Two rods keep a palletizing robot's tool level. At the elbow, a two-armed lever passes the force from one rod to the other while arm and forearm turn under it.

Datum: the elbow's axis and the robot's middle plane; x forward, z up, y across.

1. Turns on an axle with two 85 x 150 x 28 mm ball bearings, outer faces at y 197 and 277. A spacer 24 mm long, with a 141 mm collar, keeps their inner rings apart.
2. Holds two rod pins: rear, 355 mm from the axis at 145° from forward; front, 305 mm at 38°.
3. Each pin has a 50 mm shank and a 98 mm head with four M6 screws on a 79 mm circle. It enters from the far side and carries its rod at y 167.5.
4. Rod eyes reach y 195.
5. Each rod pulls or pushes with up to 8.5 kN, and twice that in a stop.
6. Indoors, 5 to 40 °C, three shifts. 300 a year.

The rods pull beside the lever, not in its plane, so it needs depth as well as reach. The hub is 80 mm long and puts the bearings' centres 52 mm apart. Both rods load the hub at once. With the arm at 129° from forward and the forearm at 22°, they pull 73° apart, in a stop with 17 and 14.6 kN, together 25.4 kN. At 69.5 mm from the hub's middle, this tilts it with 1.8 kN m, a couple of about 34 kN on the two bearings. With its half of the pull, the nearer one takes 47 kN, against a static rating of 64 kN.

The arms are one plate, 53 mm thick from y 200 and faced to 50 mm at the pins. It clears the rod eyes by 5 mm and gives each pin a full 50 mm of bore. Between hub and pins it is pocketed from both faces to an 18 mm web, so the metal stays in the rim.

A356 sand-cast with three round cores suits the shape and volume. The bearing seats are bored 0.10 mm under size and the rings shrunk in, because aluminium grows more than steel when warm. A shoulder between the seats locates both rings.

The part in FreeCAD (millimetres):

```python
"""Bell crank."""

import math
import FreeCAD as App
import Part
from FreeCAD import Vector

REAR_L, REAR_ANGLE = 355, 145  # rod anchor, and the bell crank's rear lever
FRONT_L, FRONT_ANGLE = 305, 38  # the bell crank's front lever, and the wrist's
DRAFT = 1.5
STOCK = 3  # left on cast faces that are machined
PRESS = {90: 0.06, 150: 0.1}  # an outer ring in aluminium, which is warmed to 120 C for it; it grips up to 80 C
LEAD_IN = 1
PITCH = {3: 0.5, 4: 0.7, 5: 0.8, 6: 1, 8: 1.25, 10: 1.5, 12: 1.75, 16: 2, 20: 2.5}


def polar(radius, angle, centre=(0, 0)):
    return (centre[0] + radius * math.cos(math.radians(angle)), centre[1] + radius * math.sin(math.radians(angle)))


def circle_of(pcd, count, start=0):
    return tuple(polar(pcd / 2, start + 360 * k / count) for k in range(count))


def near(point, y):
    """The plane at (x, z) and y that faces the near side."""
    return App.Placement(Vector(point[0], y, point[1]), App.Rotation(Vector(1, 0, 0), 90))


def far(point, y):
    return App.Placement(Vector(point[0], y, point[1]), App.Rotation(Vector(1, 0, 0), -90))


ORIGIN = (0, 0)
REAR_PIN = polar(REAR_L, REAR_ANGLE)
FRONT_PIN = polar(FRONT_L, FRONT_ANGLE)


def eye(centre, radius):
    """In an outline: a round end about this centre."""
    return (*centre, radius, "eye")


def outline(corners, inset=0, z=0):
    """A wire of lines and tangent arcs through corners (x, y), (x, y, radius) or eye(), anticlockwise."""
    circles = [(Vector(c[0], c[1], z), c[2] if len(c) == 4 else 0) for c in corners]
    headings = [math.atan2((b - a).y, (b - a).x) + math.asin((ra - rb) / (b - a).Length) for (a, ra), (b, rb) in zip(circles, circles[1:] + circles[:1])]

    def right(heading):
        return Vector(math.sin(heading), -math.cos(heading), 0)

    arcs = []
    for k, (corner, (centre, radius)) in enumerate(zip(corners, circles)):
        come, turn = headings[k - 1], (headings[k] - headings[k - 1]) % math.tau
        if len(corner) == 3:
            turn = (turn + math.pi) % math.tau - math.pi
            radius = math.copysign(corner[2], turn)
            centre = centre - right(come + turn / 2) * (radius / math.cos(turn / 2))
        arcs.append([centre + right(come + turn * f) * (radius - inset) for f in (0, 0.5, 1)] if radius else [centre])
    edges = []
    for arc, following in zip(arcs, arcs[1:] + arcs[:1]):
        if len(arc) == 3:
            edges.append(Part.Arc(*arc).toShape())
        edges.append(Part.LineSegment(arc[-1], following[0]).toShape())
    return Part.Wire(edges)


def block(corners, height, edge=0, slope=DRAFT):
    """An outline drawn up from z = 0 with draft, its top edge rounded."""
    top = outline(corners, height * math.tan(math.radians(slope)), height)
    body = Part.makeLoft([outline(corners), top], True, True)
    if edge:
        body = body.makeFillet(edge, [e for e in body.Edges if abs(e.CenterOfMass.z - height) < 0.001])
    return body


def slab(corners, y0, y1, edge=0, slope=DRAFT):
    """A side outline (x, z) drawn across the robot from y0 to y1."""
    body = block(corners, abs(y1 - y0), edge, slope)
    if y1 > y0:
        body = body.mirror(Vector(0, 0, 0), Vector(0, 0, 1))
    return body.transformed(near(ORIGIN, y0).toMatrix())


def rod(plane, d, z0, z1):
    return Part.makeCylinder(d / 2, z1 - z0, Vector(0, 0, z0)).transformed(plane.toMatrix())


def boss(plane, d, height, slope=3):
    """A drafted round pad whose top, d across, lies in the plane."""
    pad = Part.makeCone(d / 2 + height * math.tan(math.radians(slope)), d / 2, height, Vector(0, 0, -height))
    return pad.transformed(plane.toMatrix())


def seat(plane, d, depth=0, above=0, fit=False):
    """A round face, recess or bore, cut from `above` the plane to `depth` under it. A fit is finished to IT7 and has a lead-in."""
    cut = rod(plane, d, -depth, above)
    if fit:
        lead_in = Part.makeCone(d / 2, d / 2 + LEAD_IN, LEAD_IN, Vector(0, 0, -LEAD_IN))
        cut = cut.fuse(lead_in.transformed(plane.toMatrix()))
    return cut


def tapped_holes(plane, points, d, depth):
    """A pattern of tapped holes. A blind thread is drilled three pitches deeper."""
    pitch = PITCH[d]
    tools = []
    for x, y in points:
        drill = Part.makeCylinder(d / 2 - pitch / 2, depth + 3 * pitch, Vector(x, y, -depth - 3 * pitch))
        thread = Part.makeCylinder(d / 2, depth + 0.5, Vector(x, y, -depth))
        tools.append(drill.fuse(thread).transformed(plane.toMatrix()))
    return tools


BELL_BEARING = (85, 150, 28)  # 6217-2RS C4
HEAD_SCREWS = circle_of(79, 4, 45)
STUB_D, STUB_HEAD, LEVER_T = 50, 98, 50
ABUTMENT = 4  # the shoulder behind an outer ring


def bearing_cuts(pin, half, pad_d, d, depth, middle=0):
    """A faced pad and a bearing seat on each side, and between them the bore that holds the spacer on the axis until the axle comes."""
    cuts = []
    for side in (near(pin, middle - half), far(pin, middle + half)):
        cuts += [
            seat(side, pad_d + 8, above=STOCK + 1),  # boss face
            seat(side, d - PRESS[d], depth, fit=True),  # bearing seat
            rod(side, d - 2 * ABUTMENT, -half - 0.5, -depth),  # spacer bore
        ]
    return cuts


def stub_cuts(plane, length, above):
    """The seat of a flanged stub pin."""
    return [
        seat(plane, STUB_HEAD + 3, above=above),  # stub pin face
        seat(plane, STUB_D, length + 1, fit=True),  # stub pin bore
        *tapped_holes(plane, HEAD_SCREWS, 6, 15),  # stub pin screws
    ]


def cored(pin, d, y0, y1, parting=0):
    """A round core across the robot, with its prints; it is widest at the parting."""
    def radius(y):
        return d / 2 - abs(y - parting) * math.tan(math.radians(1))

    lower = Part.makeCone(radius(y0), d / 2, parting - y0, Vector(pin[0], y0, pin[1]), Vector(0, 1, 0))
    upper = Part.makeCone(d / 2, radius(y1), y1 - parting, Vector(pin[0], parting, pin[1]), Vector(0, 1, 0))
    return lower.fuse(upper)


CHEEK_IN = 200
BELL_Y, BELL_HUB_Y, BELL_HUB_HALF = CHEEK_IN + LEVER_T / 2, 237, 40
BELL_OUTLINE = [eye(ORIGIN, 104), eye(FRONT_PIN, 72), (105, 295, 80), eye(REAR_PIN, 72), (-215, 105, 250)]
BELL_POCKET = [(-95, 92, 16), (0, 135, 120), (90, 88, 16), (165, 150, 16), (150, 250, 16), (95, 268, 40), (-210, 254, 16), (-205, 140, 16)]
BELL_SEATS = [far(pin, CHEEK_IN + LEVER_T) for pin in (REAR_PIN, FRONT_PIN)]
BELL_CUTS = [
    *bearing_cuts(ORIGIN, BELL_HUB_HALF, 186, *BELL_BEARING[1:], middle=BELL_HUB_Y),
    *[cut for plane in BELL_SEATS for cut in stub_cuts(plane, LEVER_T, STOCK + 1)],
]


def bell_crank_skin():
    halves = []
    for side, facing, face in ((-1, near, CHEEK_IN), (1, far, CHEEK_IN + LEVER_T + STOCK)):
        half = slab(BELL_OUTLINE, BELL_Y, face, edge=8)
        half = half.cut(slab(BELL_POCKET, face + side, BELL_Y + side * 9, edge=7, slope=8))
        top = BELL_HUB_Y + side * (BELL_HUB_HALF + STOCK)
        half = half.fuse(boss(facing(ORIGIN, top), 180, abs(top - face) + 4))
        # the circle where the boss meets the face
        foot = [e for e in half.Edges if e.CenterOfMass.distanceToPoint(Vector(0, face, 0)) < 0.01]
        halves.append(half.makeFillet(3, foot))
    return halves[0].fuse(halves[1]).removeSplitter()


def bell_crank_cores():
    return [cored(pin, d, 165, 310, BELL_Y) for pin, d in ((ORIGIN, 136), (REAR_PIN, STUB_D - 6), (FRONT_PIN, STUB_D - 6))]


bell_crank = bell_crank_skin()
bell_crank = bell_crank.cut(bell_crank_cores())
bell_crank = bell_crank.cut(BELL_CUTS).removeSplitter()

result = bell_crank
Part.show(result)
```
